The table bearing of a gear measuring machine is greased once a year, but it sits deep inside the covers. A tube leads from it to the back of a column, behind a removable panel. This part joins a grease nipple to that tube.

- Seat: a flat raised pad on the column's upright rear face, 52 mm wide and 34 mm high, with two M5 threads 32 mm apart on its level centre line.
- Nipple: M6, thread 5.5 mm long. It must point straight back at the person with the grease gun.
- Tube fitting: M6, thread 5 mm long, with a 10 mm hexagon. It must point straight down and be free to turn in beside the column.
- Grease at about 10 bar; no leak toward the column.
- The gun's push and pull are taken by the seat.
- Quantity: 40 a year.

Grease comes in from the back and leaves downward, so the part is a small block with two ports at right angles. It is milled from aluminium flat bar, 46 x 30 x 20 mm; 10 bar is only 1 N/mm², and the metal round the ports is several millimetres thick.

Both ports are M6, 8 mm deep, and run on as 5 mm bores to a depth of 14 mm, where they break into each other. Drilling from two sides leaves no extra hole to plug. The inlet stops 6 mm short of the seat, so the column doesn't have to seal anything.

The outlet's axis lies 9 mm off the seat. The fitting's hexagon measures 5.8 mm from its centre to a corner, so it turns with 3 mm to spare.

Two screws pass right through, 16 mm to each side of the nipple, and hold the block against the gun.

CAD program (OpenSCAD, mm):

```openscad
// Grease block. It brings the table bearing's nipple out to the rear service panel.
// Drawn lying on its seat at z = 0: on the column, +z points back and -y points down.

$fn = 96;

CLEARANCE = 5.5;  // M5
GRIP = 20;
SCREWS_APART = 32;
GREASE_WAY = 14;
eps = 0.01;

// A rectangle with round corners, extruded.
module slab(w, h, t, r) {
    linear_extrude(t)
        offset(r)
            square([w - 2 * r, h - 2 * r], center = true);
}

// A bore that goes down from its mouth at z = 0.
module bore(d, depth) {
    translate([0, 0, -depth])
        cylinder(d = d, h = depth + eps);
}

module grease_port() {
    bore(6, 8);
    bore(5, GREASE_WAY);
}

module clearance_holes() {
    for (x = [-SCREWS_APART / 2, SCREWS_APART / 2])
        translate([x, 0, -eps])
            cylinder(d = CLEARANCE, h = GRIP + 2 * eps);
}

difference() {
    slab(46, 30, GRIP, 3);

    // Inlet
    translate([0, 0, GRIP])
        grease_port();

    // Outlet
    translate([0, -15, 9])
        rotate([90, 0, 0])
            grease_port();

    clearance_holes();
}
```
